A mobile robot's base is closed on each long side by a removable cover. Below it a slot stays open, through which laser scanners at the corners look along the side. Sizes are in mm: heights from the floor, depths from the cover's outer face.

- The deck's top is at 335; leave a seam of about 1.
- The slot runs from 128 to 167. The scanners' axes are 59 deep, and their view along the side must stay free.
- The slot's back must be closed down to the skirt's ledge at 128, without touching it.
- The tyre's side is 80 deep.
- Neighbouring covers begin 425 either side of the middle.
- Brackets 1.5 deep have M4 threads at ±413, at heights 235 and 254.
- With the cover off, a battery slides out at heights 160 to 320.
- Warm air from the motor drives must escape.

It is kicked now and then. Sixty are needed a year.

One folded sheet does three jobs: outer face, ceiling of the scanner slot and the slot's back. Taking it off therefore opens the whole height that the battery needs.

The back wall stands 69 mm deep. That is 10 mm behind the scanners' axes, and its inner side is still 9.5 mm from the tyre. It ends at 131 mm, 3 mm above the skirt's ledge, so the cover lifts away without catching. The top stops at 334 mm and each end at 424 mm, for 1 mm seams.

The material is 1.52 mm DC01 steel, which takes kicks and forms well. A turret press punches the blank and forms four louvres, each 95 mm long, with shared tools; the brake then folds it. The louvres sit at 294 mm, just under the deck, where warm air gathers. Four M4 screws hold the cover, and its cut edges are broken by 0.3 mm for the hands that lift it.

The part in build123d (millimetres):

```python
"""Side cover. Folded in as the roof and the inner wall of the scanner slot, so that taking it off frees the battery's way."""

from math import atan2, sqrt, tan
from build123d import *

T_COVER = 1.52
SEAM = 1
EDGE_BREAK = 0.3
SLOT_HIGH = 167
BASE_TOP = 335
SLOT_DEEP = 73
RISER_LOW = 131
LOUVRE, LOUVRE_PITCH, LOUVRE_Z = (95, 14, 6), 164, 294
SIDE_SCREW_X = 413
COVER_SCREW_Z = 254
SIDE_SCREW_LOW_Z = 235
CAB_FRONT = 425
CLEAR = {3: 3.4, 4: 4.5, 5: 5.5, 6: 6.6, 8: 9}
UP = (0, 0, 1)
LEFT = (1, 0, 0)
FRONT = (0, -1, 0)
REAR = (0, 1, 0)
BOTH = (1, -1)
BELOW = (Align.CENTER, Align.CENTER, Align.MAX)


def at(x, y, z, way=UP):
    return Plane((x, y, z), x_dir=REAR if abs(way[0]) == 1 else LEFT, z_dir=way).location


def each(frames, places):
    return [frame * place for frame in frames for place in places]


def sunk(places, depth):
    return [place * Pos(0, 0, -depth) for place in places]


SIDE_COVER_SCREWS = [at(s * SIDE_SCREW_X, 0, z, FRONT) for s in BOTH for z in (COVER_SCREW_Z, SIDE_SCREW_LOW_Z)]


def section(plane, points, t, r=None):
    """Folded sheet seen along its bends. The points run along one face, with the metal on their left; r is the inside radius, or one for each bend."""
    points = [Vector(*p) for p in points]
    ways = [(b - a).normalized() for a, b in zip(points, points[1:])]
    lefts = [Vector(-w.Y, w.X) for w in ways]
    radii = r if isinstance(r, list) else [r or t] * len(points)
    with BuildSketch(plane) as sketch:
        with BuildLine():
            for off in (0, t):
                here = points[0] + lefts[0] * off
                for k, corner in enumerate(points[1:-1]):
                    turn = atan2(ways[k].cross(ways[k + 1]).Z, ways[k].dot(ways[k + 1]))
                    back = (radii[k] + t * (turn > 0)) * abs(tan(turn / 2))
                    start = corner - ways[k] * back + lefts[k] * off
                    Line(here, start)
                    here = corner + ways[k + 1] * back + lefts[k + 1] * off
                    TangentArc(start, here, tangent=ways[k])
                Line(here, points[-1] + lefts[-1] * off)
            Line(points[0], points[0] + lefts[0] * t)
            Line(points[-1], points[-1] + lefts[-1] * t)
        make_face()
    return sketch.sketch


def outline(plane, points):
    with BuildSketch(plane) as sketch:
        Polygon(*points, align=None)
    return sketch.sketch


def holes(places, d, depth):
    with Locations(*places):
        Cylinder(d / 2, depth, align=BELOW, mode=Mode.SUBTRACT)


def break_edges(t, size):
    """Brushed onto the cut edges of a folded cover, on both faces; round holes stay square. With size 0 the cover is as the punch and the brake leave it."""
    beside = {}
    for face in faces():
        for edge in face.edges():
            beside.setdefault(edge, []).append(face.normal_at(edge @ 0.5))
    square = [edge for edge, normals in beside.items() if len(normals) == 2 and abs(normals[0].dot(normals[1])) < 0.01]
    if size:
        chamfer([edge for edge in square if not edge.is_closed and round(edge.length, 3) != t], size)


def make_louvre(edge=0):
    length, width, height = LOUVRE
    with BuildPart() as louvre:
        extrude(outline(Plane.YZ, [(-width / 2, 0), (width / 2, 0), (-width / 2, height)]), length / 2, both=True)
        extrude(outline(Plane.XZ, [(-length / 2, 0), (length / 2, 0), (length / 2 - height, height), (height - length / 2, height)]), width, both=True, mode=Mode.INTERSECT)
        if edge:
            chamfer(faces().sort_by(Axis.Y)[0].edges().sort_by(Axis.Z)[1:], edge)
    return louvre.part


LOUVRES = [at((k - 1.5) * LOUVRE_PITCH, 0, LOUVRE_Z, FRONT) for k in range(4)]
edge = EDGE_BREAK

with BuildPart() as cover:
    extrude(section(Plane.YZ, [(0, BASE_TOP - SEAM), (0, SLOT_HIGH), (SLOT_DEEP - 4, SLOT_HIGH), (SLOT_DEEP - 4, RISER_LOW)], T_COVER), CAB_FRONT - SEAM, both=True)
    break_edges(T_COVER, edge)
    holes(SIDE_COVER_SCREWS, CLEAR[4], T_COVER)
    if edge:  # the punch's blank has neither louvres nor broken edges
        with Locations(*LOUVRES):
            add(make_louvre(edge))
        with Locations(*sunk(LOUVRES, T_COVER)):
            add(make_louvre(), mode=Mode.SUBTRACT)
        with Locations(*each(LOUVRES, [Pos(0, -LOUVRE[1] / 2) * Rot(45, 0, 0)])):  # the sill under each hood is broken too
            Box(LOUVRE[0] - 4 * T_COVER, sqrt(2) * edge, sqrt(2) * edge, mode=Mode.SUBTRACT)

result = cover.part
```
